Two spray pumps hang under the ledge of the drone's tank, and this part joins them to it. Take the midpoint of the tank's four bosses as datum, y to the rear. The bosses have M5 threads and flat faces at (±128, ±40).

Each pump weighs 0.39 kg and has a foot 4 mm thick with four holes for M4 × 8 screws with a nylon locking patch, put in from below. The hole pattern is 54 mm across by 40 mm deep, centred at (±75, −22). At full thrust with an empty tank the load is 4 g, with steady vibration from the pumps.

The tank's funnel begins 74 mm in front of the datum and its brackets 65 mm behind. Every gram counts on this machine, and leaked chemicals will run over the part. 200 a year.

The load is small: 0.39 kg at 4 g is 15 N per pump. What sets the thickness is the thread. An M4 × 8 screw has 4 mm left after the pump's foot, so a 4 mm plate uses all of it and, with the screws' locking patch, needs no nuts.

The plate is flat aluminium, 274 × 104 mm, laser-cut with 8 mm corners. It reaches 52 mm to front and rear, inside both limits. Four 5.5 mm holes match the tank's bosses, and eight M4 threads take the pumps.

Solid, it would weigh 308 g. Three windows, one of 76 × 76 mm in the middle and one of 36 × 76 over each pump, take out about 119 g. They leave bands 19 mm wide beside the inner screws and 14 mm along the front and rear edges. The 10 mm window corners avoid sharp notches under vibration. The plate is anodised against the chemicals.

CAD program (CadQuery, mm):

```python
"""Pump plate. z = 0 is its underside, where the pumps' feet bear; the tank's bosses bear on its top, at z = 4."""

import cadquery as cq


def four(x, y): return [(x, y), (-x, y), (-x, -y), (x, -y)]


CLEAR = {3: 3.4, 4: 4.5, 5: 5.5}
PUMP_PLATE = (274, 104, 4)
PUMP_PLATE_SCREW = (128, 40)
PUMP_X = 75
PUMP_FOOT_Y = -22  # the foot lies over the slim motor, where a driver passes
PUMP_SCREWS = [(x, PUMP_FOOT_Y + y) for x, y in four(27, 20)]
PUMP_TAPS = [(s * PUMP_X + x, y) for s in (-1, 1) for x, y in PUMP_SCREWS]


def make_pump_plate():
    windows = (
        cq.Workplane("XY")
        .rect(76, 76)
        .pushPoints([(-PUMP_X, 0), (PUMP_X, 0)])
        .rect(36, 76)
        .extrude(PUMP_PLATE[2])
        .edges("|Z")
        .fillet(10)
    )
    return (
        cq.Workplane("XY")
        .box(*PUMP_PLATE, centered=(True, True, False))
        .edges("|Z")
        .fillet(8)
        .cut(windows)
        .faces(">Z")
        .workplane(origin=(0, 0, 0))
        .pushPoints(four(*PUMP_PLATE_SCREW))
        .hole(CLEAR[5])
        .faces(">Z")
        .workplane(origin=(0, 0, 0))
        .pushPoints(PUMP_TAPS)
        .hole(4)
    )


result = make_pump_plate()
```
